Design one wheel that serves five times on a small off-road toy car: four on the road and one as the spare. That makes 150,000 a year.

Measure from the face of the loose collar that bears on the wheel's hub, outward positive. The axle is plain 2 mm steel and ends at +7 mm. The chassis rail is at -6 mm, and the wheel may shift 0.5 mm towards it. The rolling diameter is 35 mm; the body's arches leave a radius of 19.2 mm free. The face may reach +18 mm.

The spare sits with its open side flat on a board, on a 2 mm pin that stands 11 mm out of it.

A child pushes the wheel on by hand, with 80 N at most. It then has to pass 8 N mm of torque and carry 33 N when someone leans on the car. It runs on indoor floors and should look like an off-road tyre.

At 150,000 a year a mould is the obvious route. Polypropylene is cheap and tough, and gives enough to press onto plain steel.

The bore is 7 mm deep and blind, so the axle's end stops the wheel. Only the last 2.3 mm grips, at 1.95 mm; the rest, at 2.05 mm, guides. At the nominal fit that takes about 19 MPa x 14.5 mm² x 0.2 = 55 N to push on, and slips at 55 N mm.

The hub stands 4.2 mm inside the open rim. The rim therefore clears the rail by 1.3 mm at the worst. As a spare, the wheel meets the board before the 11 mm pin reaches the bore's floor, which is 11.2 mm deep.

The back is hollow, to keep the walls thin. Six spokes have a 1 mm rib behind each to carry load to the hub. The 22 tread blocks are parted by grooves that all open towards the face, so the mould draws straight, without slides.

The model, in build123d:

```python
"""Wheel. Its open rim lies on z = 0 and its face points to +z; the brief's datum, where the collar bears on the hub, is at z = 4.2."""

from math import radians, tan
from build123d import *

WHEEL_R = 17.5
PRESS_BORE, GUIDE_BORE = 1.95, 2.05  # the wheel grips on a short land, so that a hand can push it on; the rest of the bore keeps it square
GUIDE_L, LAND_RAMP = 6.0, 0.2
LEAD_IN = 0.3
ROOT_FILLET = 0.5  # of hubs and bosses
WHEEL_W = 13.4
WHEEL_RIM_R, WHEEL_PART_Z, TREAD_R = 16.6, 3.8, 17.35
TYRE = [(WHEEL_RIM_R, 0), (TREAD_R, WHEEL_PART_Z), (17.25, 11.5), (16.7, 12.2), (13.4, 12.7)]
BEAD = [(13.2, 13.0), (12.4, 13.0), (12.1, WHEEL_W)]
CARCASS = [(17.0, WHEEL_PART_Z), (16.9, 9.2), (13.7, 12.4)]  # floor of the tread's grooves
LUGS, NOTCH_LOW_W, NOTCH_TOP_W = 22, 1.4, 2.3
SIPES, SIPE_W, SIPE_L = 3, 0.6, 2.2  # fine ribs at the root of each tread bar
SIPE_PITCH = 3.7  # degrees
SPOKES, SPOKE_W, WINDOW_IN_R, WINDOW_OUT_R, WINDOW_CORNER = 6, 2.3, 5.2, 10.5, 0.8
STUD_R, STUD_D, CAP_IN_R, CAP_OUT_R, FACE_RELIEF = 3.7, 1.1, 1.4, 2.1, 0.4
WHEEL_FLOOR_Z = 11.7
WHEEL_HOLLOW = [(15.6, 0), (15.5, 8.6), (12.4, WHEEL_FLOOR_Z)]
BOSS_R, BOSS_Z, BORE_DEPTH, WHEEL_LAND = 2.2, 4.2, 7.0, 2.3
WHEEL_RIB_W, WHEEL_RIB_Z = 1.0, 7.7
DRAFT = 1.0


def corners(sketch, *points):
    """The sketch's vertices nearest to these points."""
    return [sketch.sketch_local.vertices().sort_by_distance((*point, 0))[0] for point in points]


def gripping_bore(mouth, land_from, land_to):
    """A bore's section, from its mouth up: a lead-in, the guide, and the land that grips the shaft. Further than GUIDE_L from the land it has draft."""
    guide, land, ramp = GUIDE_BORE / 2, PRESS_BORE / 2, land_from - LAND_RAMP
    drafted = max(ramp - GUIDE_L - LEAD_IN - mouth, 0)
    wide = guide + drafted * tan(radians(DRAFT))
    entry = [(wide + LEAD_IN, mouth), (wide, mouth + LEAD_IN)] + [(guide, ramp - GUIDE_L)] * (drafted > 0)
    with BuildSketch(mode=Mode.PRIVATE) as bore:
        Polygon((0, mouth), *entry, (guide, ramp), (land, land_from), (land, land_to), (0, land_to), align=None)
    return bore.sketch


boss_root_r = BOSS_R + (WHEEL_FLOOR_Z - BOSS_Z) * tan(radians(DRAFT))
groove_in_r, sipe_in_r = CARCASS[-1][0], CARCASS[1][0]
bore_end = BOSS_Z + BORE_DEPTH
with BuildPart() as wheel:
    with BuildSketch(Plane.XZ):
        Polygon((0, 0), *TYRE, *BEAD, (0, WHEEL_W), align=None)
    revolve(axis=Axis.Z)
    # Tread: grooves that deepen into notches at the shoulder, all open toward the face
    with BuildPart(mode=Mode.PRIVATE) as notch:
        with BuildSketch(Plane.YZ.offset(groove_in_r)):
            Polygon((-NOTCH_LOW_W / 2, WHEEL_PART_Z), (NOTCH_LOW_W / 2, WHEEL_PART_Z), (NOTCH_TOP_W / 2, WHEEL_W), (-NOTCH_TOP_W / 2, WHEEL_W), align=None)
        extrude(amount=WHEEL_R)
        with BuildSketch(Plane.XZ):
            Polygon((0, WHEEL_PART_Z), *CARCASS, (0, CARCASS[-1][1]), align=None)
        revolve(axis=Axis.Z, mode=Mode.SUBTRACT)
    with PolarLocations(0, LUGS, start_angle=180 / LUGS):
        add(notch.part, mode=Mode.SUBTRACT)
    with BuildSketch(Plane.XY.offset(WHEEL_PART_Z)):
        with Locations([Rotation(0, 0, (k - (SIPES - 1) / 2) * SIPE_PITCH) for k in range(SIPES)]), PolarLocations(sipe_in_r, LUGS):
            Rectangle(WHEEL_R - sipe_in_r, SIPE_W, align=(Align.MIN, Align.CENTER))
    extrude(amount=SIPE_L, taper=DRAFT)
    # Hollow back, with the axle boss and a rib behind each spoke
    with BuildPart(mode=Mode.SUBTRACT):
        with BuildSketch(Plane.XZ) as hollow:
            Polygon((0, 0), *WHEEL_HOLLOW, (boss_root_r, WHEEL_FLOOR_Z), (BOSS_R, BOSS_Z), (0, BOSS_Z), align=None)
            fillet(corners(hollow, (boss_root_r, WHEEL_FLOOR_Z)), ROOT_FILLET)
        revolve(axis=Axis.Z)
        rib_tip = WHEEL_RIB_W / 2 - (WHEEL_FLOOR_Z - WHEEL_RIB_Z) * tan(radians(DRAFT))
        for spoke in range(SPOKES // 2):
            with BuildSketch(Plane.YZ.rotated((0, 0, spoke * 360 / SPOKES))):
                Polygon((-rib_tip, WHEEL_RIB_Z), (rib_tip, WHEEL_RIB_Z), (WHEEL_RIB_W / 2, WHEEL_FLOOR_Z), (-WHEEL_RIB_W / 2, WHEEL_FLOOR_Z), align=None)
            extrude(amount=WHEEL_R, both=True, mode=Mode.SUBTRACT)
    with BuildSketch(Plane.XZ):
        add(gripping_bore(BOSS_Z, bore_end - WHEEL_LAND, bore_end))
    revolve(axis=Axis.Z, mode=Mode.SUBTRACT)
    # Face: six windows, six stud dimples and the ring round the hub cap
    with BuildSketch(Plane.XY.offset(WHEEL_FLOOR_Z)) as windows:
        Circle(WINDOW_OUT_R)
        RegularPolygon(WINDOW_IN_R, SPOKES, major_radius=False, mode=Mode.SUBTRACT)
        with PolarLocations(WINDOW_OUT_R, SPOKES):
            Rectangle(2 * WINDOW_OUT_R, SPOKE_W, mode=Mode.SUBTRACT)
        fillet(windows.vertices(), WINDOW_CORNER)
    extrude(amount=WHEEL_W - WHEEL_FLOOR_Z, mode=Mode.SUBTRACT)
    with BuildSketch(Plane.XY.offset(WHEEL_W)):
        Circle(CAP_OUT_R)
        Circle(CAP_IN_R, mode=Mode.SUBTRACT)
        with PolarLocations(STUD_R, SPOKES, start_angle=180 / SPOKES):
            Circle(STUD_D / 2)
    extrude(amount=-FACE_RELIEF, mode=Mode.SUBTRACT)

result = wheel.part
```
